Gas tubes of 12.7 mm are held off a panel by split supports. The lower half is given; design the removable upper half.

- Datum: the tube's axis.
- The lower half is 32 mm wide and 12 mm along the tube. Its top face lies 0.25 mm below the axis, with two M4 threads, 9.5 mm deep, 11 mm either side of it.
- The tube must be gripped before the two halves touch.
- Fastener heads may not stand out, as the panel is wiped down.
- A hand may pull the tube outward with 120 N.
- It must come off from the front with the tube in place.
- 3,000 a year, including spares.

At 3,000 a year a plain block, sawn from 304 bar and milled, needs no casting tool. It matches the lower half at 32 x 12 mm.

Its lower face starts 0.25 mm above the axis. Together with the other half that leaves a 0.5 mm gap, so the screws close on the tube and not on metal. The top is 9 mm above the axis, which leaves 2.65 mm over the tube. A pull of 120 N across the 22 mm between screws gives 660 N mm on 14 mm³, or 47 MPa.

Two 4.5 mm holes have recesses 7.6 mm wide and 4 mm deep, so M4 socket heads sit flush. There is 4.75 mm of metal under each head.

The thin web is the weak spot. The screws may only be nipped up: 300 N on each already bends it with 300 x 11 / 14 = 235 MPa.

The part in CadQuery (millimetres):

```python
"""Standoff cap large."""

import cadquery as cq

CLEAR = {1.6: 1.8, 2: 2.2, 4: 4.5, 5: 5.5, 10: 11}  # clearance holes by screw size
STANDOFF = dict(w=32, t=12, screws=22, cap=9, gap=0.5, recess=7.6, recess_depth=4)
HALF_TUBE = dict(d=12.7)

STANDOFF_SCREWS = ((-STANDOFF["screws"] / 2, 0), (STANDOFF["screws"] / 2, 0))

tube = cq.Workplane("XZ").circle(HALF_TUBE["d"] / 2).extrude(STANDOFF["t"], both=True)

result = (
    cq.Workplane("XY", origin=(0, 0, STANDOFF["gap"] / 2))
    .box(
        STANDOFF["w"],
        STANDOFF["t"],
        STANDOFF["cap"] - STANDOFF["gap"] / 2,
        centered=(True, True, False),
    )
    .cut(tube)
    .faces(">Z")
    .workplane(origin=(0, 0, STANDOFF["cap"]))
    .pushPoints(STANDOFF_SCREWS)
    .cboreHole(CLEAR[4], STANDOFF["recess"], STANDOFF["recess_depth"])
)
```
